Needed: 2,500,000 screws a year for a wire clamp, turned with a 0.6 x 3.5 mm blade at 0.5 N m.

Depths run from the terminal's front face. The blade comes through a 3.7 mm hole in the plastic, which ends at a shoulder 1.7 deep. Behind it is a pocket 4.6 x 4.7 mm. The screw's tip bears on a fixed brass tongue at 8.7. An M2.5 x 0.45 nut, 1.5 mm thick and free to slide, lies from 7.1 to 8.6 when the clamp is open and is drawn to 4.7 to 6.2 when it is shut.

The screw must never fall out. However far a fitter undoes it, it mustn't force the shoulder off, and it must find its thread again.

The head is 4.3 mm across, so it can't pass the 3.7 mm hole. It is 1.2 mm high, with a slot 0.73 wide and 0.65 deep. A slot of just 0.6 would leave the 0.6 mm blade no clearance, and the zinc would take more. The slot must measure between 0.66 and 0.80 mm after plating, as is usual for this blade, which leaves 0.06 to 0.20 mm of clearance; the fit is still to be tested.

The shank is 4.5 mm long. With the tip on the tongue, the underside of the head is at 4.2, which leaves 0.5 mm before the shut nut for the thread's run-out. The top of the head is at 3.0, so the screw can rise 1.3 mm to the shoulder.

The last 0.6 mm is a point, 1.8 mm across for 0.4 mm and then widening to 2.5. With a 0.4 mm point, straight for only 0.2 mm, the cone would be wider than the nut's 2.01 mm bore from 0.26 mm above the tip, so its last crest would leave only after 1.34 mm. The head meets the shoulder at 1.3: the screw could still push on the plastic, for want of 0.04 mm. On the longer point the cone outgrows the bore only from 0.46 mm above the tip. The last crest then leaves after 1.14 mm, and the screw turns idly. Only 0.16 mm separates that from the shoulder, so the lengths need close control. At the shoulder, 0.3 mm of the point still sits in the nut and keeps the screw in line. Heading and thread rolling suit this shape and number. The boron steel is then hardened for the slot and thread, and zinc plated.

CAD program (build123d, mm):

```python
"""Clamp screw. Z = 0 is the underside of the head, and +Z points to the terminal's front."""

from build123d import *

SCREW_D = 2.5
SCREW_LONG = 4.5
POINT_D = 1.8
POINT_LONG = 0.6
POINT_STRAIGHT = 0.4  # frees the last crest from the nut before the head meets the shoulder
HEAD_D = 4.3
HEAD_HIGH = 1.2
SLOT_WIDE = 0.73  # 0.66 to 0.80 after plating
SLOT_DEEP = 0.65


def figure(points):
    """A closed outline with its corners rounded."""
    with BuildSketch() as s:
        Polygon(*[p[:2] for p in points], align=None)
        for x, y, r in [p for p in points if len(p) > 2 and p[2] > 0]:
            fillet(s.vertices().sort_by_distance((x, y, 0))[0], r)
    return s.sketch


# M2.5 with a narrow slotted head and a plain point that stays in the nut when it is undone
with BuildPart() as p:
    with BuildSketch(Plane.XZ):
        add(figure([(0, -SCREW_LONG), (POINT_D / 2, -SCREW_LONG), (POINT_D / 2, POINT_STRAIGHT - SCREW_LONG), (SCREW_D / 2, POINT_LONG - SCREW_LONG), (SCREW_D / 2, 0),
                    (HEAD_D / 2, 0, 0.2), (HEAD_D / 2, HEAD_HIGH, 0.1), (0, HEAD_HIGH)]))
    revolve(axis=Axis.Z)
    with Locations((0, 0, HEAD_HIGH)):
        Box(HEAD_D + 1, SLOT_WIDE, 2 * SLOT_DEEP, mode=Mode.SUBTRACT)

result = p.part
```
